Where a drone's arm folds, leads and a hose cross from one metal half to the other. Each half needs a ring that guards them and also cushions the arm as it swings open.

- Seat in each half: 30 mm across, 4.0 mm deep from the metal face, with a 28 mm bore behind it.
- With the arm open the two metal faces stand 0.8 mm apart and must not touch. The two rings, which are identical, meet midway.
- The bundle (8 mm hose, two 5 mm leads, thinner ones) is 22 mm across. It bends by up to 155° over the ring's edge at each fold.
- The rings also cushion the play of the pin that locks the arm.
- Water, crop chemicals, grit.
- Two per joint, four joints: 3,200 a year.

Half of the 0.8 mm gap belongs to each ring, so it is 4.0 + 0.4 = 4.4 mm long and stands 0.4 mm proud. Rubber then meets rubber before metal can meet metal, and cushions the arm within the lock pin's play.

EPDM stands water and weather and keeps its spring. The ring is compression-moulded, mouth up.

The bore is 22.6 mm, which leaves 0.3 mm round the bundle, and opens by 0.2 mm toward the mouth for release. The mouth has a 2.5 mm radius, so the hose and leads bend over a curve instead of an edge. About 1 mm of flat is left outside that radius, and there the two rings touch. The outside is a plain 30 mm cylinder that rests on the ledge round the 28 mm bore. In a 30 mm seat it has no grip of its own, and the bundle drags on it at each fold, so it is glued in.

The part in CadQuery (millimetres):

```python
"""Fold liner. A bell mouth for the leads and the hose; it also buffers the arm as it opens.
The mouth is on z = 0, where the two rings meet; the metal face is at z = -0.4."""

import cadquery as cq

FOLD_LINER = (30, 22.6, 4.4, 2.5)  # diameter, bore, length, radius of its mouth


def turned(profile):
    """A solid of revolution about z from (radius, z) corners."""
    return cq.Workplane("XZ").polyline(profile).close().revolve(360, (0, 0, 0), (0, 1, 0))


outside, inside, length, mouth = FOLD_LINER
lining = (
    turned([(outside / 2, 0), (outside / 2, -length), (inside / 2, -length), (inside / 2 + 0.1, 0)])
    .faces(">Z")
    .edges(cq.selectors.RadiusNthSelector(0))
    .fillet(mouth)
)

result = lining
```
